After every run the owner of a pool robot opens the cover of its lift-out filter with a wet thumb, and this part keeps that cover shut. It mounts on the cover's upright front face, which ends 6.5 mm below two 2.9 mm screws set 16 mm apart; measured from the screws and that face, three barbs on the filter, together 12 mm wide, have flat undersides 56.5 mm down, stand 1.2 mm forward of the face and slope back over 8.5 mm above. On its way into the robot it passes a foam seal about 65 mm down, only 3.25 mm forward of the face. The number is 20,000 a year.

The seal leaves 3.25 mm, too little for a lever with a pivot and spring, so the latch is one flexible leaf, 3 mm thick. Acetal springs back after many bends and does not rust or swell much.

The leaf is 28 mm wide and reaches 77.5 mm below the screws. A window of 14 x 10.6 mm drops over the barbs. When the cover closes, their slopes push the leaf out and it snaps back; its lower edge then lies 0.6 mm under their flat sides.

To open, the thumb pulls the free end. This draws the leaf away from the cover's face, so all 77.5 mm below the screws bends, and about 2.2 N at the tip moves it the 1.2 mm needed at the barbs. The strain is about 0.2 %, well within what acetal bears repeatedly. The tip's outer face is bevelled by 1.5 mm over 6 mm, so it slides past the seal and does not catch it.

The model, in OpenSCAD:

```openscad
// Latch. A leaf that the thumb lifts off the basket's barbs..

$fn = 96;

CLEAR = 3.4;
LATCH_T = 3;
LATCH_SCREW_X = 8;
LATCH_SCREW_Z = 208.5;
LATCH_END = 131;
BARB_Z = 152;
eps = 0.01;

module rect(x0, x1, y0, y1, r) {
    translate([x0, y0])
        offset(r) offset(delta = -r)
            square([x1 - x0, y1 - y0]);
}

barb = BARB_Z - LATCH_SCREW_Z;
end = LATCH_END - LATCH_SCREW_Z;

difference() {
    linear_extrude(LATCH_T)
        difference() {
            rect(-14, 14, end, 4, 3);
            rect(-7, 7, barb - 0.6, barb + 10, 1);
            for (side = [1, -1])
                translate([side * LATCH_SCREW_X, 0])
                    circle(d = CLEAR);
        }

    // leads it past the rim seal
    translate([-15, 0, 0])
        rotate([90, 0, 90])
            linear_extrude(30)
                polygon([
                    [end - 4 * eps, LATCH_T - 1.5 - eps],
                    [end + 6 + 4 * eps, LATCH_T + eps],
                    [end - 4 * eps, LATCH_T + eps]
                ]);
}
```
